- Seals the flat joint between an aluminium servo case, 40 x 20 mm, and a plastic cover; there is one such joint at each end of the case.
- The case has a step round its opening: outer wall 39.3 x 19.3 with R1.25 corners, 0.62 deep, floor running in to 37.6 x 17.6.
- The inner wall belongs to the mating plastic part: 37.4 x 17.4 at one end, 37.36 x 17.36 at the other. It is open at its four corners, where the screws pass just inside the ring. At the 37.4 end it also has gaps at the motor's can and the lead's rubber grommet, which back the ring there.
- The cover closes metal to plastic, so the depth of 0.62 is fixed.
- Four 2 mm screws supply all the clamping force.
- Water jets outside; up to 70 °C at the case.
- It is laid in by hand and must stay put while the cover goes on.
- 100,000 a year, two in each servo.

With the gap fixed at 0.62 mm, the cord's diameter sets the seal. I choose 0.8 mm, which is squeezed by 0.18, or 22%. The gland is 0.95 wide, so its section is 0.59 mm² against the cord's 0.50. The rubber fills 85% of it and the screws can still close the joint.

The ring is moulded to the joint's own shape, a 38.2 x 18.2 centreline with R1.25 corners. Cord cut to length would leave a glued butt that could leak, and a plain round ring would pull off the long sides. Its inside measures 37.4 x 17.4, so it sits on the inner wall without stretch and stays there during assembly.

Silicone keeps its spring at 70 °C and is soft enough for four small screws. The mould parts at the cord's middle height, away from the top and bottom bands that seal.

The model, in CadQuery:

```python
"""Case gasket."""

import cadquery as cq

LENGTH = 40
WIDTH = 20
WALL = 1.25
FIT = 0.05
GASKET_CORD = 0.8
GLAND_R = 1.25
GASKET_INSET = WALL + FIT - GASKET_CORD / 2

# centreline: half sizes, and where the straight runs end
x = LENGTH / 2 - GASKET_INSET
y = WIDTH / 2 - GASKET_INSET
xs = x - GLAND_R
ys = y - GLAND_R

path = (
    cq.Workplane("XY")
    .moveTo(-xs, -y)
    .lineTo(xs, -y)
    .tangentArcPoint((x, -ys), relative=False)
    .lineTo(x, ys)
    .tangentArcPoint((xs, y), relative=False)
    .lineTo(-xs, y)
    .tangentArcPoint((-x, ys), relative=False)
    .lineTo(-x, -ys)
    .tangentArcPoint((-xs, -y), relative=False)
    .close()
)

# a round cord, unsqueezed
result = (
    cq.Workplane("YZ", origin=(-xs, -y, 0))
    .circle(GASKET_CORD / 2)
    .sweep(path)
)
```
